- Lower front member of a welded machine frame, 1,800 mm wide and 800 mm deep; 20 a year.
- Positions run from the frame's left end and its front face.
- At both ends it meets a 40 mm square end rail at a right angle, level with it.
- Four posts, 50 wide and 40 deep, stand on it with their middles at 25, 495, 1,275 and 1,775, flush with the front. They tie it to an equal rail above.
- Five 40 mm square cross rails meet its back at 220, 445, 1,065, 1,285 and 1,500.
- Two lift-off panels stand on it by pins of 6 mm, 10 long under a 12 mm collar. The pins are at 130, 390, 600 and 1,170, 11 behind the front. The panels tip 8° forward before they are lifted.
- Load: 2,700 N, spread, shared with the rail above. The feet are under the end rails only.
- Solvent may drip on it.

The neighbours are 40 mm square, so I take the same section with a 2 mm wall, in stainless 304 that solvent and damp don't rust. It is sawn from stock tube. Mitred ends close the corners without caps.

Strength: half of 2,700 N over 1,760 mm gives 297 N m. On 3.54 cm³ that is 84 N/mm², and a little more at the pin holes. The sag could reach 7 mm if the posts only share the load, so it has to be measured on a loaded frame.

Four 7 mm holes go through the upper wall only, 11 mm behind the front. They leave the 6 mm pins 1 mm of play, so that a panel can tip forward, while the 12 mm collars rest on the wall.

The model, in FreeCAD:

```python
"""Front sill. The origin is the middle of the tube, 900 from its left end and 20 behind its front face; z points up."""

import FreeCAD as App
import Part
from FreeCAD import Vector

BOTH = (-1, 1)
WIDTH = 1800
RAIL = 40
POST_W = 50
TUBE_WALL = 2
POST_X = (POST_W / 2, 495, 1275, WIDTH - POST_W / 2)
BAY_X = [(a + b) / 2 for a, b in zip(POST_X, POST_X[1:])]
BAY_W = [b - a - POST_W for a, b in zip(POST_X, POST_X[1:])]
PIN_Y = 11
PIN_INSET = 80
PIN_HOLE = 7


def rounded_bar(length, size, radius):
    """Square bar along x, centred on the origin, with rounded long edges."""
    bar = Part.makeBox(length, size, size, Vector(-length / 2, -size / 2, -size / 2))
    return bar.makeFillet(radius, [e for e in bar.Edges if e.BoundBox.XLength > length / 2])


def box_tube(size, length):
    outer = rounded_bar(length, size, 1.5 * TUBE_WALL)
    return outer.cut(rounded_bar(length, size - 2 * TUBE_WALL, TUBE_WALL / 2))


def mitred_rail(length):
    """Square tube along x, mitred at both ends; its long side faces -y."""
    points = [(-length / 2, -RAIL / 2), (length / 2, -RAIL / 2), (length / 2 - RAIL, RAIL / 2), (RAIL - length / 2, RAIL / 2)]
    outline = Part.makePolygon([Vector(x, y, -RAIL) for x, y in points + points[:1]])
    return box_tube(RAIL, length).common(Part.Face(outline).extrude(Vector(0, 0, 2 * RAIL)))


PIN_X = [BAY_X[k] + side * (BAY_W[k] / 2 - PIN_INSET) for k in (0, 1) for side in BOTH]

sill = mitred_rail(WIDTH)
pin_holes = [Part.makeCylinder(PIN_HOLE / 2, RAIL, Vector(x - WIDTH / 2, PIN_Y - RAIL / 2, 0)) for x in PIN_X]
sill = sill.cut(pin_holes)  # for the panels' pins

result = sill
Part.show(result)
```
